Back half of a toy robot's control box; 20,000 a year. Datum: centre of its front edge; x across, y up, z forward, mm.

- Front half: 70 x 90, corners 5. Four 2.2 screws from behind, at (±28.8, -39.2) and (±27.5, -9), clamp a board at z 6.
- A beam crosses behind at y 25 to 35, z -20.5.
- Two 18650 cells, 18.4 x 66.4 with button, enter from below at x ±9.6, z -9.5. Contacts need 2.5 at each end and spring out to 3.4; a reversed cell mustn't touch.
- Deck over the cells at z 0, screws at (±23.4, 10.5).
- Hatch below, 40.3 wide, M2 screw at z -17.
- Hood hooks: sides (y 11, z -10), top (x -9, z -4).
- Side pegs, 8.1 x 9.5: (y ±30, z -5.5), (y ±20, z -15.5). Add spare sockets.
- Wheel pins, 8.7 across, reach 1.4 into the sides at y -10, z -5.5.

The cells fill most of the depth, so I build the shell round them. It is an ABS moulding of 70 x 90 x 20.5 mm with 2 mm walls, 1.6 mm behind the cells. The bay is 38.8 mm wide and 18.9 mm deep, and open below for the hatch.

At the plus contact two stops stand 3.65 mm into the bay. The button goes between them and reaches the contact; a flat end stops about 0.2 mm short of it, even with the contact sprung out.

Both sides have eight peg sockets 9.6 mm deep, in two rows 10 mm apart, and the top has six. Four on each side are used here and the rest are spare. Shallow pockets clear the wheel pins.

Tubes lead the four screws through to the board, and their heads sink to 1.6 mm from it, so that screws 9.5 mm long reach the front half. A boss for the hatch's threaded insert lies in the hollow between the two round cells, so it takes no extra depth. A tongue 1.4 mm high locates the front half. Slides form the sockets, the hood's windows and the hatch's seat.

The model, in CadQuery:

```python
"""Box rear. Carries the peg sockets and the bay of the cells, which is open below."""

import math
import cadquery as cq

PITCH = 10                      # hole pitch, and the section of every rod
HALF = PITCH / 2
HOLE = 8.1                      # peg and bearing hole at its mouth
DRAFT = 0.6
PIN_GRIP = 0.04
SOCKET_DEEP = 9.6
LEAD = 0.4                      # lead-in chamfer
PIN_LIP = 8.7
FRAME_Z = 21                    # from here to IDLER_Z, and in BOX_Y and BOX_Z, places in the robot: y rearward, z up from the floor
SIDE_ROD_Y, SIDE_ROD_Z = -30, FRAME_Z + 65
DRIVE_Z = FRAME_Z + HALF
IDLER_Z = DRIVE_Z + 5 * PITCH
PILOT = 1.8
PILOT_DEEP = 8.6
SCREW_CLEAR, HEAD_ROOM, BOSS_D, TUBE_D, SEAT = 2.5, 4.8, 5.2, 7.2, 1.6
BOX_WIDE = 70
BOX_HIGH = 90
BOX_CORNER = 5
BOX_REAR = 20.5
BOX_WALL = 2
BOX_Y, BOX_Z = -15 - BOX_REAR, SIDE_ROD_Z
LATCH_X = -9
LATCH_WIDE = 6.4
LATCH_TIP = -5
LATCH_THICK = 1.1
HOOK_LONG = 1.8
BARB = 0.5
CATCH_Y, CATCH_WIDE, CATCH_Z = 11, 5.2, -9.7    # the hood's two spring arms
CARRIER_Z = 6
CARRIER_SCREWS = [(way * x, y) for way in (-1, 1) for x, y in ((28.8, -39.2), (27.5, -9))]
CELL_CAN = 65
CELL_NIB = 1.4
CELL_X = 9.6
CELL_LONG = CELL_CAN + CELL_NIB
CELL_ROOM, CELL_STOP, STOP_ASIDE = 2.5, 0.25, 5.7   # at each end of a cell: room for its contact, its travel to two stops, and their place beside the contact
BAY_WIDE, BAY_DEEP, BAY_WALL, BAY_LOW = 38.8, 18.9, 1.7, BOX_WALL - BOX_HIGH / 2
BAY_TOP = BAY_LOW + CELL_LONG + 2 * CELL_ROOM
DECK_SCREWS = [(way * 23.4, 10.5) for way in (-1, 1)]
HATCH_WIDE = 40.3
HATCH_SCREW_Z = -17
EAR_WIDE = 5.6
INSERT = (3, 4)
UP = (0, 0, 1)
DOWN = (0, 0, -1)
EAST = (1, 0, 0)
NORTH = (0, 1, 0)
SOUTH = (0, -1, 0)


def spread(solid, points, way):
    """Copies of an upright solid that start at the points and run that way."""
    return cq.Workplane().newObject([solid.moved(cq.Location(cq.Plane(p, normal=way))) for p in points])


def bores(points, way, d, deep):
    """Plain round holes (or pins) that start at the points and run that way."""
    return spread(cq.Solid.makeCylinder(d / 2, deep), points, way)


def posts(points, way, d, high):
    """Drafted bosses (or cored holes) that narrow from d at the points."""
    return spread(cq.Solid.makeCone(d / 2, d / 2 - high * math.tan(math.radians(DRAFT)), high), points, way)


def block(wide, long, z, high, corner=0, at=(0, 0), draft=DRAFT):
    """A drafted pad or pocket that narrows from its rectangle at z; a negative height runs downward."""
    outline = cq.Sketch().rect(wide, long)
    if corner:
        outline = outline.vertices().fillet(corner)
    plane = cq.Plane((*at, z), EAST, UP if high > 0 else DOWN)
    return cq.Workplane(plane).placeSketch(outline).extrude(abs(high), taper=draft)


def sockets(points, way, deep=SOCKET_DEEP, d=HOLE):
    """Drafted peg holes with a chamfered mouth."""
    hole = (
        cq.Workplane("XZ")
        .polyline([(0, 0), (d / 2 + LEAD, 0), (d / 2, LEAD), (d / 2 - deep * math.tan(math.radians(DRAFT)), deep), (0, deep)])
        .close()
        .revolve(360, (0, 0, 0), (0, 1, 0))
    )
    return spread(hole.val(), points, way)


def shell(wide, high, corner, deep, wall, edge):
    """An open tray that runs from the seam at z = 0 down to a negative depth."""
    return (
        block(wide, high, 0, deep, corner)
        .faces("<Z").edges().fillet(edge)
        .cut(block(wide - 2 * wall, high - 2 * wall, 0, deep + wall, corner - wall))
    )


def seam_lip(wide, high, corner, wall):
    """The tongue on a rear shell that locates the front one."""
    return (
        block(wide - wall - 0.1, high - wall - 0.1, 0, 1.4, corner - wall / 2, draft=0)
        .cut(block(wide - 2 * wall, high - 2 * wall, 0, 1.4, corner - wall, draft=0))
    )


def screw_tubes(body, points, outside, tip, wall):
    """Tubes from the outer face up to z = tip, in which the screws' heads sink to a seat."""
    long = tip - outside
    wider = 2 * long * math.tan(math.radians(DRAFT))
    return (
        body
        .union(posts([(x, y, outside + wall) for x, y in points], UP, TUBE_D + wider, long - wall))
        .cut(posts([(x, y, outside) for x, y in points], UP, HEAD_ROOM + wider, long - SEAT))
        .cut(bores([(x, y, tip) for x, y in points], DOWN, SCREW_CLEAR, SEAT))
    )


BOX_OUTLINE = (BOX_WIDE, BOX_HIGH, BOX_CORNER)
ROWS = (BOX_Y - SIDE_ROD_Y, BOX_Y - SIDE_ROD_Y - PITCH)     # the two rows of sockets in the rear shell
TOP_SOCKETS = [(way * x, z) for way in (-1, 1) for x, z in ((20, ROWS[0]), (20, ROWS[1]), (10, ROWS[1]))]
SIDE_SOCKETS = [(y, z) for y in (-30, -20, 20, 30) for z in ROWS]
SIDE_CORES = [(y, sum(ROWS) / 2) for y in (-25, 25)]
PIN_POCKET = (IDLER_Z - BOX_Z, ROWS[0])
LATCH_UNDER = BOX_HIGH / 2 - LATCH_THICK
INSERT_Y = BAY_LOW + CELL_ROOM      # where the hatch's ear bears on the insert


def hood_openings():
    """In the rear shell: the windows for the hood's catches at both sides, and the bed and slot for its latch at the top."""
    bed, slot, ledge = LATCH_UNDER - 0.1, LATCH_UNDER - BARB - 0.5, LATCH_TIP + HOOK_LONG + 0.2
    side = (
        cq.Workplane("YZ", origin=(BOX_WIDE / 2, CATCH_Y, CATCH_Z - 1.5))
        .rect(CATCH_WIDE, 3)
        .extrude(-BOX_WALL - 0.4)
    )
    top = (
        cq.Workplane("YZ", origin=(LATCH_X, 0, 0))
        .polyline([(BOX_HIGH / 2, 2), (BOX_HIGH / 2, LATCH_TIP - 0.6), (slot, LATCH_TIP - 0.6), (slot, ledge),
                   (bed, ledge), (bed, 0), (slot, 0), (slot, 2)])
        .close()
        .extrude(LATCH_WIDE / 2 + 0.4, both=True)
    )
    return side.union(side.mirror("YZ")).union(top)


def hatch_notch():
    """The seat of the hatch, and the gap in the rear wall in which its ear slides."""
    seat = (
        cq.Workplane(origin=(0, BAY_LOW - BOX_WALL - 1, -BOX_REAR - 1))
        .box(HATCH_WIDE + 0.3, BOX_WALL + 1, BOX_REAR + 3, centered=(True, False, False))
    )
    gap = (
        cq.Workplane(origin=(0, INSERT_Y - CELL_ROOM - 1, -BOX_REAR - 1))
        .box(EAR_WIDE + 0.5, CELL_ROOM + 1, BOX_REAR + HATCH_SCREW_Z + EAR_WIDE / 2 + 1.3, centered=(True, False, False))
    )
    return seat.union(gap)


def stop_high(plus):
    """How far a stop stands into the bay. At the plus end only a cell's button passes between the stops:
    they stand higher than the free contact, so a cell that is put in the wrong way round doesn't touch it."""
    return CELL_ROOM - CELL_STOP + CELL_NIB * plus


def cusp_boss(y, long, root, axis, d):
    """A boss that lies along the cells in the cusp between them, on the wall at z = root."""
    return (
        cq.Workplane("XZ", origin=(0, y, 0))
        .moveTo(0, axis).circle(d / 2).extrude(-long)
        .moveTo(0, (root + axis) / 2).rect(d, abs(axis - root)).extrude(-long)
    )


floor, wall_x, bay_long = BOX_WALL - BOX_REAR, BOX_WIDE / 2, BAY_TOP - BAY_LOW
outside = block(BOX_WIDE - 1, BOX_HIGH - 1, 0, -BOX_REAR + 1, BOX_CORNER)

fittings = block(BAY_WIDE + 2 * BAY_WALL + 0.4, bay_long + 2 * BAY_WALL + 0.8, floor, -floor, 1, (0, (BAY_LOW + BAY_TOP) / 2))
for way in (-1, 1):
    fittings = (
        fittings
        .union(block(PITCH + 0.6, 12, floor, -floor, at=(way * 20, BOX_HIGH / 2 - HALF)))
        .union(block(PITCH + 1, 12, floor, PITCH - 1.5, at=(way * 10.2, BOX_HIGH / 2 - HALF)))
        .union(block(12, 2 * PITCH + 0.6, floor, -floor, at=(way * (wall_x - HALF), 25)))
        .union(block(12, 3 * PITCH, floor, -floor, at=(way * (wall_x - HALF), -29.7)))
        .union(block(5, 12, floor, -floor, at=(way * (wall_x - 1), PIN_POCKET[0])))
        .union(block(3.4, 6, floor, -floor, at=(way * 31, CARRIER_SCREWS[1][1])))
    )
fittings = fittings.union(block(2 * LATCH_WIDE + 1, 2 * BOX_WALL + 2, floor, -floor, at=(LATCH_X, BOX_HIGH / 2 - 0.5)))
for at in DECK_SCREWS:
    fittings = fittings.union(block(BOSS_D, BOSS_D - 0.4, floor, -floor, at=at))
fittings = fittings.intersect(outside)

part = (
    shell(*BOX_OUTLINE, -BOX_REAR, BOX_WALL, 1)
    .union(seam_lip(*BOX_OUTLINE, BOX_WALL))
    .union(fittings)
)
part = screw_tubes(part, CARRIER_SCREWS, -BOX_REAR, CARRIER_Z, BOX_WALL)
part = (
    part
    .cut(posts([(x, y, 0) for x, y in DECK_SCREWS], DOWN, PILOT, PILOT_DEEP + 2))
    .cut(block(BAY_WIDE, bay_long + 4.4, 0, -BAY_DEEP, at=(0, (BAY_LOW + BAY_TOP) / 2 - 2)))
)
for way in (-1, 1):     # two stops over each cell, and the sign of the pole that lies at the hatch
    high = stop_high(way > 0)
    for aside in (-STOP_ASIDE, STOP_ASIDE):
        part = part.union(block(1.6, high + 1, -BAY_DEEP, BAY_DEEP - 4, at=(way * CELL_X + aside, BAY_TOP + 0.5 - high / 2)))
    for bar in ((6, 1.2), (1.2, 6))[:1 + (way < 0)]:
        part = part.cut(block(*bar, -BAY_DEEP, -0.3, at=(way * CELL_X, BAY_LOW + 6)))
part = (
    part
    .union(cusp_boss(INSERT_Y, INSERT[1] + 3, -BAY_DEEP, HATCH_SCREW_Z, EAR_WIDE))
    .cut(bores([(0, INSERT_Y, HATCH_SCREW_Z)], NORTH, INSERT[0] - PIN_GRIP, INSERT[1] + 1.2))
    .cut(hatch_notch())
    .cut(hood_openings())
)
for way in (-1, 1):
    inward = (-way, 0, 0)
    part = (
        part
        .cut(block(3, CATCH_WIDE + 2.4, 2, -2, at=(way * (wall_x - BOX_WALL), CATCH_Y)))     # the catch's root passes even when the hood is pushed on askew
        .cut(sockets([(way * wall_x, y, z) for y, z in SIDE_SOCKETS], inward))
        .cut(posts([(way * wall_x, y, z) for y, z in SIDE_CORES], inward, 3.6, SOCKET_DEEP))
        .cut(posts([(way * wall_x, *PIN_POCKET)], inward, PIN_LIP + 0.7, 1.8))
    )
part = part.cut(sockets([(x, BOX_HIGH / 2, z) for x, z in TOP_SOCKETS], SOUTH))

result = part
```
